Design the housing of an eight-column backplane receptacle. Five stand side by side on each module: 10,000 a year. The contacts and their press-fit tails are designed separately; the tails hold the housing and take the plugging force, about 55 N a block.

Datum: the board's top face, its rear edge and the block's centreline. The board is 2.4 mm thick, with a 1.5 mm locating hole 17 mm ahead of the edge. The mating face lies 14.5 mm behind the edge.

The backplane's blades need entries 0.6 mm wide and 1.25 mm high: eight columns at 1.8 mm, each of twelve rows at 1.68 mm. The pattern is centred 7.55 mm above the board, with columns shifted alternately 0.25 mm up and down. The column pitch must run on unbroken into the next block. A metal hood passes 22 mm above the board. Exhaust air reaches 55 °C.

Webs of 0.43 mm between entries call for a plastic that fills thin sections and holds its size. The housing is therefore moulded in liquid crystal polymer and bought from a connector maker.

Eight columns take 14.4 mm. The block is 14.3 mm wide, so neighbours keep the 1.8 mm pitch with 0.1 mm between them.

The lowest entries reach about 2.6 mm below the board's top face. Behind the board's edge the housing therefore steps down to 3.2 mm below that face, with 0.5 mm of air to the edge. Above the board it is 18.3 mm high, which closes the pattern at the top and stays clear of the hood.

The body reaches 18.5 mm forward over the board, room for the tails. A 1.4 mm peg, with a 0.2 mm chamfer at its tip, drops into the 1.5 mm hole and ends 0.2 mm short of the board's underside. A plain 1.59 mm peg, pressed in, would be 0.09 mm too big, 6% of the hole, which would shave or crack so stiff a plastic. The tails hold the housing, so the peg need only locate it. The entries are 3 mm deep. If they ended blind in solid plastic, the contacts would have no way from the blades to the board. Each column therefore has a slot behind its entries, 0.6 mm wide and 19.7 mm high, that runs the remaining 30 mm to the forward end and is open there and down to the board. No walls part the rows in a slot, so the contacts' designer is asked to hold each column's twelve apart with moulded bars less than 0.6 mm thick.

CAD program (FreeCAD, mm):

```python
"""Signal block.

X 0 is the block's centreline. The board's top face lies at Z 7.4 and its rear edge at Y 278.5; Y grows towards the mating face.
"""

import FreeCAD as App
import Part
from FreeCAD import Vector

BOARD_Z = 5
BOARD_T = 2.4
BOARD_END = 278.5
DECK = BOARD_Z + BOARD_T
HOOD_END = 293
COLUMN, BLOCK_Y, BLOCK_TOP, BLOCK_LOW = 1.8, 260, 25.7, 4.2
ROWS = 12
PEG_D = 1.5
PEG_Y = 261.5


def side_prism(points, x, width):
    """Extrudes a closed (Y, Z) outline to the given width, centred on x."""
    outline = [Vector(x - width / 2, y, z) for y, z in points]
    face = Part.Face(Part.makePolygon(outline + outline[:1]))
    return face.extrude(Vector(width, 0, 0))


def rear_body(width, end):
    """A press-fit housing that stands on the board and hangs over its edge, with its locating peg."""
    body = side_prism([
        (BLOCK_Y, DECK),
        (BOARD_END + 0.5, DECK),
        (BOARD_END + 0.5, BLOCK_LOW),
        (end, BLOCK_LOW),
        (end, BLOCK_TOP),
        (BLOCK_Y, BLOCK_TOP),
    ], 0, width)
    # the compliant pins beside it are left out
    radius = PEG_D / 2 - 0.05
    chamfer = 0.2
    peg_z = BOARD_Z + 0.2
    tip = Part.makeCone(radius - chamfer, radius, chamfer, Vector(0, PEG_Y, peg_z))
    shank = Part.makeCylinder(radius, BOARD_T - chamfer, Vector(0, PEG_Y, peg_z + chamfer))
    return body.fuse(tip.fuse(shank)).removeSplitter()


columns = 8

cavities = [
    Part.makeBox(0.6, 3, 1.25, Vector(
        (k - (columns - 1) / 2) * COLUMN - 0.6 / 2,
        HOOD_END - 3,
        (BLOCK_TOP + BLOCK_LOW) / 2 + 0.25 * (-1) ** k + (row - (ROWS - 1) / 2) * 1.68 - 1.25 / 2,
    ))
    for k in range(columns)
    for row in range(ROWS)
]


def contact_slot(k):
    """Leads a column's contacts from its entries forward and down to the board; it stops at the board's top face, clear of the peg."""
    middle = (BLOCK_TOP + BLOCK_LOW) / 2 + 0.25 * (-1) ** k
    half = ((ROWS - 1) * 1.68 + 1.25) / 2
    return side_prism([
        (BLOCK_Y, DECK),
        (BOARD_END + 0.5, DECK),
        (BOARD_END + 0.5, middle - half),
        (HOOD_END - 3, middle - half),
        (HOOD_END - 3, middle + half),
        (BLOCK_Y, middle + half),
    ], (k - (columns - 1) / 2) * COLUMN, 0.6)


housing = rear_body(columns * COLUMN - 0.1, HOOD_END).cut(cavities)
for k in range(columns):
    housing = housing.cut(contact_slot(k))

result = housing.removeSplitter()
Part.show(result)
```
